Design the fixed inner length of a spraying drone's folding arm. All distances run outward from the aircraft's centre.

- The root starts at 110 mm, between packing pads 20 mm above and below the axis. M4 screws enter from both faces at 117 and 175 mm, 11.5 mm to each side. 4 mm spring pins enter both faces at 124.5 and 167.5 mm, on opposite sides.
- A rubber grommet for a 40 mm square with 6 mm corners seals it at 186 to 193 mm.
- A hinge casting with a 40.1 mm round bore takes its end, from 402 to 447 mm. Screw tips enter from above at 424 mm (M4) and from both sides at 410 mm (M3).
- Motor leads run inside, with a plug of 22 x 11 mm.
- The rotor, at 930 mm, lifts with up to 211 N.
- 3,000 a year, hosed daily; we can't work carbon fibre.

One end must be square and the other round, with room for leads between them. An extrusion in 6061-T6 gives this cheaply: a 40 mm square with a 37 mm round bore. The corners hold solid metal, 5.5 mm deep at the screws, so M4 threads can be tapped straight into the arm. The bore passes the plug.

The outside is then turned. The cut starts at about 206 mm, beyond the grommet, and tapers until the arm is a round tube of 39.8 mm at 370 mm. That leaves a glue line of 0.15 mm in the hinge bore. The end stops at 446.5 mm, 0.5 mm short of the bore's floor, as room for spare glue.

The weakest bare section is the start of the round tube. There the moment is 211 N x 0.56 m = 118 N m, and 118,000 / 1,566 mm3 gives 75 MPa, well under the alloy's yield. Holes are drilled in a jig, and the arm is anodised.

The part in build123d (millimetres):

```python
"""Inner arm."""

import math
from build123d import *

HINGE_R = 452
PITCH = {3: 0.5, 4: 0.7, 5: 0.8, 6: 1.0, 10: 1.0}  # M10 x 1 is a fine thread
TUBE_D, TUBE_BORE = 40, 37
ROOT_R, ROOT_SQUARE, ROOT_CORNER = 110, 40, 6  # the root inside the body
BLEND, BLEND_D = (200, 370), (52, 39.8)  # the inner arm is turned from square to round between these, to a glue line of 0.15 in its sleeve
BUTT_T = 5
SLEEVE_SCREWS = (28, 42)  # top screw and side screws, from the butt face
ROOT_ROWS, ROOT_BOLT, ROOT_PIN = (117, 175), 11.5, (4, 12, 7.5)  # rows of screws into an arm, their half spacing; spring pins: diameter, length, beside a row


def sin(a):
    return math.sin(math.radians(a))


def cos(a):
    return math.cos(math.radians(a))


def tan(a):
    return math.tan(math.radians(a))


def turned(x, y, a):
    return x * cos(a) - y * sin(a), x * sin(a) + y * cos(a)


def aim(at, way):
    """The place at a point whose z points along a way."""
    return Plane(origin=at, z_dir=way).location


def outline(corners, r=0):
    """A face through corners (x, y) or (x, y, radius), anticlockwise."""
    corners = [(c[0], c[1], c[2] if len(c) > 2 else r) for c in corners]
    if sum(a[0] * b[1] - a[1] * b[0] for a, b in zip(corners, corners[1:] + corners[:1])) < 0:
        corners.reverse()
    stops, edges = [], []
    for k, (x, y, radius) in enumerate(corners):
        here = Vector(x, y)
        back, on = ((Vector(*corners[i % len(corners)][:2]) - here).normalized() for i in (k - 1, k + 1))
        half = back.get_angle(on) / 2
        if radius:
            reach = radius / tan(half)
            stops.append((here + back * reach, here + (back + on).normalized() * (radius / sin(half) - radius), here + on * reach))
        else:
            stops.append((here, None, here))
    for (a, middle, b), (c, _, _) in zip(stops, stops[1:] + stops[:1]):
        if middle is not None:
            edges.append(Edge.make_three_point_arc(a, middle, b))
        if (c - b).length > 1e-6:
            edges.append(Edge.make_line(b, c))
    return Face(Wire(edges))


def box_corners(x0, x1, y0, y1, r=0):
    return [(x0, y0, r), (x1, y0, r), (x1, y1, r), (x0, y1, r)]


def spun(profile):
    """A profile of (radius, z) revolved about z."""
    return Solid.revolve(Plane.XZ * outline(profile), 360, Axis.Z)


def hole(at, way, d, depth, tap=0, ream=False, sink=0):
    """A drilled hole; with tap, the length of its thread; with sink, the chamfer at its mouth."""
    return dict(at=tuple(at), way=tuple(Vector(way).normalized()), d=d, depth=depth, tap=tap, ream=ream, sink=sink)


def drilled(holes):
    """The room that holes take: threads at their major diameter, with the tap drill's hole and point beyond."""
    rooms = []
    for h in holes:
        r = (h["d"] - PITCH[h["d"]] * bool(h["tap"] and h["tap"] < h["depth"])) / 2 if h["tap"] else h["d"] / 2
        mouth = [(r + h["sink"], 0), (r, h["sink"])] if h["sink"] else [(r, 0)]
        thread = [(h["d"] / 2, 0), (h["d"] / 2, h["tap"]), (r, h["tap"])] if r < h["d"] / 2 else mouth
        rooms.append(spun([(0, 0), *thread, (r, h["depth"]), (0, h["depth"] + r / tan(59))]).moved(aim(h["at"], h["way"])))
    return rooms


ARM_END, ARM_CHAMFER = HINGE_R - BUTT_T - 0.5, 0.5  # clear of the sleeve's floor, for spare glue
ROOT_SCREWS = [(r, y) for r in ROOT_ROWS for y in (-ROOT_BOLT, ROOT_BOLT)]
ROOT_PINS = [(ROOT_ROWS[0] + ROOT_PIN[2], ROOT_BOLT), (ROOT_ROWS[1] - ROOT_PIN[2], -ROOT_BOLT)]  # they key the arm's moment into the plates


def arm_face():
    """The extruded section: a rounded square with a round bore, whose solid corners take the screws."""
    half = ROOT_SQUARE / 2
    return outline(box_corners(-half, half, -half, half, ROOT_CORNER)) - Face(Wire.make_circle(TUBE_BORE / 2))


def sleeve_holes(butt, way):
    """Holes in a tube for the tips of a hinge half's three screws."""
    places = [(SLEEVE_SCREWS[0], 90, 4.2), (SLEEVE_SCREWS[1], 0, 3.2), (SLEEVE_SCREWS[1], 180, 3.2)]
    return [hole((butt + way * x, *turned(TUBE_D / 2 + 1, 0, a)), (0, *turned(-1, 0, a)), d, 7) for x, a, d in places]


INNER_ARM_HOLES = [*sleeve_holes(HINGE_R, -1),
                   *(hole((x, side * y, side * ROOT_SQUARE / 2), (0, 0, -side), 4, 10, tap=10) for x, y in ROOT_SCREWS for side in (1, -1)),
                   *(hole((x, side * y, side * ROOT_SQUARE / 2), (0, 0, -side), ROOT_PIN[0], 9) for x, y in ROOT_PINS for side in (1, -1))]

big, small = (d / 2 for d in BLEND_D)
with BuildPart() as arm:
    extrude(Plane.YZ.offset(ROOT_R) * arm_face(), ARM_END - ROOT_R, dir=(1, 0, 0))
    with BuildSketch():
        add(outline([(ROOT_R, 0), (ROOT_R, big), (BLEND[0], big), (BLEND[1], small), (ARM_END - ARM_CHAMFER, small), (ARM_END, small - ARM_CHAMFER), (ARM_END, 0)]))
    revolve(axis=Axis.X, mode=Mode.INTERSECT)
    add(drilled(INNER_ARM_HOLES), mode=Mode.SUBTRACT)

result = arm.part
```
